The left flank of a low mobile robot needs a cover that wraps round both corners and shields wheel and electronics from knocks and dust, at 5 to 40 °C. From the floor under the robot's middle: the neighbouring covers set a flank 400 mm out, corners of R120 and ends of R680, which reach 496 mm before and behind the middle at the bottom. The top cover begins 285 mm up. The end covers part from this one along slanted edges that fall to 75 mm high, 120 mm from the centreline. Gaps are 1 mm. The axle ends 377 mm out. M5 threads wait at 84 mm height, 120 mm before and behind the middle, and behind the bumpers at 38 mm height, 13° and 19° round each end arc. Two lugs, bonded inside the panel above the flank's threads, are screwed to brackets 268 mm up. A lamp board, 120 × 60 mm, shines out through the front corner, where a lens is bonded over the opening. Quantity: 300 a year.

At 300 a year an injection mould about a metre long would never pay, so the panel is vacuum-formed from ABS with a 3.2 mm wall, then trimmed and drilled. The shape releases in one direction, outward from the flank. Even at its innermost edges, 120 mm from the centreline, the end arc still slopes about 10°, and the flank leans in 12 mm toward the top.

The inner face clears the axle's end by about 20 mm. The router cuts the slanted edges and a window for the lamp at the front corner, with 6 mm radii against cracks.

Six holes of 6.6 mm take M5 screws. Their 0.8 mm of play all round absorbs the plastic's growth across the screws, about 0.55 mm at most. Lengthwise, over 470 mm from the middle and 18 K, it is about 0.75 mm, but that runs nearly along the four end screws, where play in a hole doesn't help. There the 180 mm of wall between screws and flank bends instead, at about 0.5 MPa, which ABS bears easily. Four of the six lie behind the bumpers, so only two screws show on the flank.

The part in CadQuery (millimetres):

```python
"""Left side panel."""

import math
import cadquery as cq

HALF_W, NOSE, ARC_CENTRE, CORNER_R = 400, 496, 184, 120
SKIRT_Z, BAND_Z, BELT_Z, TOP_Z = 20, 72, 285, 302
SIDE_LEAN, NOSE_LEAN, NOSE_CURVE = 12, 62, 2.3
FLAT_W, FLAT_NOSE, FLAT_R = 362, 385, 94  # where the shoulder runs out into the top
WALL = 3.2
SEAM = 1
VEE = (120, -484, 75)  # foot of the slanted edge between this panel and the front end cover
VEE_SLOPE, VEE_RAKE = 0.73, 0.085
LIGHT_WINDOW = [(-455, 84), (-378, 84), (-378, 176), (-425, 156), (-455, 120)]  # y and z, behind the lens
SIDE_SCREW_Z = 84
RAIL_SCREW_Z = 38
RAIL_SCREWS = (-19, -13, 13, 19)
SIDE_BRACKET_Y = 120
CLEAR = {3: 3.4, 4: 4.5, 5: 5.5, 6: 6.6, 8: 9, 10: 11}
SIDES = (1, -1)


def plan_corner(w, f, r):
    """Where a plan's end arc meets its corner: the angle there, and the corner's centre."""
    angle = math.asin((w - r) / (f + ARC_CENTRE - r))
    return angle, w - r, (f + ARC_CENTRE - r) * math.cos(angle) - ARC_CENTRE


def plan(z, w, f, r):
    """The body's outline at height z: half width w, half length f, corner radius r."""
    angle, x, y = plan_corner(w, f, r)
    side, middle = math.pi / 2, (angle + math.pi / 2) / 2

    def corner(s, t, a):
        return cq.Vector(s * (x + r * math.sin(a)), t * (y + r * math.cos(a)), z)

    arc = cq.Edge.makeThreePointArc
    edges = []
    for s in SIDES:
        edges += [
            cq.Edge.makeLine(corner(s, -s, side), corner(s, s, side)),
            arc(corner(s, s, side), corner(s, s, middle), corner(s, s, angle)),
            arc(corner(s, s, angle), cq.Vector(0, s * f, z), corner(-s, s, angle)),
            arc(corner(-s, s, angle), corner(-s, s, middle), corner(-s, s, side)),
        ]
    return cq.Wire.assembleEdges(edges)


def wall_row(z):
    u = max(z - BAND_Z, 0) / (BELT_Z - BAND_Z)
    return z, HALF_W - SIDE_LEAN * u**2, NOSE - NOSE_LEAN * u**NOSE_CURVE, CORNER_R


def shoulder_row(u):
    """From the belt line (0) over the shoulder to the flat top (1)."""
    start, share = wall_row(BELT_Z), (TOP_Z - BELT_Z) / (BELT_Z - BAND_Z)
    knee = (TOP_Z, start[1] - 2 * SIDE_LEAN * share, start[2] - NOSE_CURVE * NOSE_LEAN * share, CORNER_R)
    end = (TOP_Z, FLAT_W, FLAT_NOSE, FLAT_R)
    return tuple((1 - u) ** 2 * a + 2 * u * (1 - u) * b + u**2 * c for a, b, c in zip(start, knee, end))


def diagonal(w, f, r):
    """How far a plan reaches through the middle of its corner."""
    _, x, y = plan_corner(w, f, r)
    return x * math.sin(math.radians(60)) + y * math.cos(math.radians(60)) + r


SKIN_ROWS = [wall_row(z) for z in range(BAND_Z - 1, BELT_Z)] + [shoulder_row(k / 60) for k in range(61)]


def inner_row(z, depth):
    """The row at height z of the surface that lies so deep under the skin."""
    def reach(of):
        lines = [(a[0], of(a), (of(b) - of(a)) / (b[0] - a[0])) for a, b in zip(SKIN_ROWS, SKIN_ROWS[1:])]
        return min(start + (z - z0) * slope - depth * math.hypot(1, slope) for z0, start, slope in lines)

    w, f, far, r = reach(lambda row: row[1]), reach(lambda row: row[2]), reach(lambda row: diagonal(*row[1:])), CORNER_R
    for _ in range(4):
        r += (far - diagonal(w, f, r)) / (diagonal(w, f, r + 1) - diagonal(w, f, r))
    return z, w, f, r


def band_row(depth, z):
    return z, HALF_W - depth, NOSE - depth, CORNER_R - depth


def skin(depth=0):
    """The body from the skirt to the belt line as one solid, so deep under its outer face."""
    rows = [band_row(depth, BAND_Z)] + [inner_row(BAND_Z + (BELT_Z - BAND_Z) * k / 6, depth) for k in range(1, 7)]
    wall = cq.Solid.makeLoft([plan(*row) for row in rows])
    band = cq.Solid.extrudeLinear(plan(*band_row(depth, SKIRT_Z)), [], cq.Vector(0, 0, BAND_Z - SKIRT_Z))
    return cq.Workplane(obj=band).union(cq.Workplane(obj=wall))


def on_band(angle, end, z=RAIL_SCREW_Z):
    """The place on the nose's (end -1) or tail's lower band at that angle, pointing outward."""
    way = cq.Vector(math.sin(math.radians(angle)), end * math.cos(math.radians(angle)), 0)
    return cq.Plane(cq.Vector(0, -end * ARC_CENTRE, z) + way * (NOSE + ARC_CENTRE), normal=way)


def vee_plane(end):
    """The slanted parting between this panel and an end cover; its normal points to the end cover."""
    return cq.Plane((VEE[0], -end * VEE[1], VEE[2]), normal=(-VEE_SLOPE, end * VEE_RAKE, 1))


def flank_room():
    room = (
        cq.Workplane("XY", origin=(VEE[0] + 200, 0, -50))
        .box(400, 1200, BELT_Z + 50 - SEAM, centered=(True, True, False))
    )
    for end in SIDES:
        room = room.cut(cq.Workplane(vee_plane(end)).rect(3000, 3000).extrude(1000))
    return room


def side_panel():
    panel = skin().cut(skin(WALL)).intersect(flank_room())

    light_window = cq.Workplane("YZ").polyline(LIGHT_WINDOW).close().extrude(600).edges("|X").fillet(6)
    panel = panel.cut(light_window)

    screws = [on_band(a, end) for a in RAIL_SCREWS[2:] for end in SIDES]
    screws += [cq.Plane((HALF_W, end * SIDE_BRACKET_Y, SIDE_SCREW_Z), normal=(1, 0, 0)) for end in SIDES]
    for place in screws:
        panel = panel.cut(cq.Workplane(place).circle(CLEAR[6] / 2).extrude(-10))
    return panel


result = side_panel()
```
